A robot's elbow shaft turns in two bearings, one on each side of a tubular arm. This part holds one bearing, and the same part must serve both sides.

- The arm offers a flat, 35.5 mm from its middle plane, with a Ø18 mm hole and four M3 threads on a 29.5 mm circle. The arm is a Ø76.2 mm tube, so the flat, cut Ø38 mm, is only 27.7 mm wide across it.
- Bearing: 12 × 24 × 6 mm, its outer face 45.5 mm from the middle plane.
- The 12 mm shaft passes through. Washers on its ends press the bearings' inner rings toward the arm.
- On one side a flat sensor, Ø35 mm, lies on the outer face and shares the four screws.
- Peak load 1 kN radially and 0.5 kN along the shaft.
- The bearing must be replaceable from outside, indoors, with hand tools.
- Four a year.

A ring with a pilot and a bearing seat is lathe work, and bar of 6061-T6 suits four pieces a year.

The pilot is Ø17.96 × 3 mm and centres the cap in the arm's hole, so the screws need not locate it. The flange is Ø35 × 10 mm, which puts the bearing's outer face flush with the cap at 45.5 mm. It overhangs the flat by 3.7 mm on two sides, but all four screws stand on the flat.

The seat opens outward, so the bearing goes in from outside. It is tight on the shaft too, so the cap comes off with it: with the end washer and the four screws out, the cap is levered off by its overhanging edges. At 100 °C the aluminium seat has grown 0.02 mm more than the bearing, which then comes out at a tap. Its shoulder lies on the inner side, because the end washers push the bearings that way. The 0.5 kN along the shaft then presses the cap onto the arm and does not pull on the M3 screws.

The four 3.4 mm holes lie midway in the ring round the seat, with about 1 mm of metal on each side. The bearing's seat is 0.01 mm tight.

CAD program (FreeCAD, mm):

```python
"""Elbow cap."""

import FreeCAD as App
import Part
from FreeCAD import Vector

CLEAR = {2: 2.4, 2.5: 2.9, 3: 3.4, 4: 4.5, 5: 5.5, 6: 6.6}
BALL = {"6004": (20, 42, 12), "6001": (12, 28, 8), "6901": (12, 24, 6), "6807": (35, 47, 7),
        "6704": (20, 27, 4), "686": (6, 13, 5), "6801": (12, 21, 5), "6803": (17, 26, 5), "71801": (12, 21, 5)}  # the deep-groove ones have C3 play, as both rings sit tight
SLIP = 0.04  # pilots and spigots
TIGHT = 0.01  # ball bearings' seats
CAP_X = 35.5
CAP_D = 35
CAP_T = 10
CAP_PCD = 29.5
CAP_PILOT = 18
Z = Vector(0, 0, 1)


def ring(count, pcd, z, start=0):
    return [App.Rotation(Z, start + 360 * k / count).multVec(Vector(pcd / 2, 0, z)) for k in range(count)]


def drill(shape, places, d, depth):
    return shape.cut([Part.makeCylinder(d / 2, depth, place - Z * depth) for place in places])


def half_section(start, outside, inside, lead=0.5):
    """Half the section of a turned piece. Steps are (diameter, z where it ends); edges that face an end get a lead-in."""
    def side(steps, sign):
        sizes, ends, points = [sign * d for d, _ in steps], [start] + [z for _, z in steps], []
        for k, (d, z1) in enumerate(steps):
            z0, r = ends[k], d / 2
            for z, way, others in ((z0, 1, sizes[:k]), (z1, -1, sizes[:k:-1])):
                rise = abs(sizes[k] - others[-1]) / 2 if others else wall[way < 0]
                c = min(lead, 0.35 * rise, 0.35 * (z1 - z0)) if all(o < sizes[k] for o in others) else 0
                points += [(r - sign * c, z), (r, z + way * c)][::way] if c >= 0.15 else [(r, z)]
        return points

    wall = [(outside[k][0] - inside[k][0]) / 2 for k in (0, -1)]
    points = [Vector(r, 0, z) for r, z in side(outside, 1) + side(inside, -1)[::-1]]
    return Part.Face(Part.makePolygon(points + points[:1]))


CAP_SCREWS = ring(4, CAP_PCD, CAP_X + CAP_T, start=45)

_, seat, width = BALL["6901"]
top = CAP_X + CAP_T
section = half_section(CAP_X - 3, [(CAP_PILOT - SLIP, CAP_X), (CAP_D, top)],
                       [(13, top - width - 1), (20, top - width), (seat - TIGHT, top)], lead=0.4)
p = section.revolve(Vector(0, 0, 0), Z, 360)
p = drill(p, CAP_SCREWS, CLEAR[3], CAP_T)

result = p
Part.show(result)
```
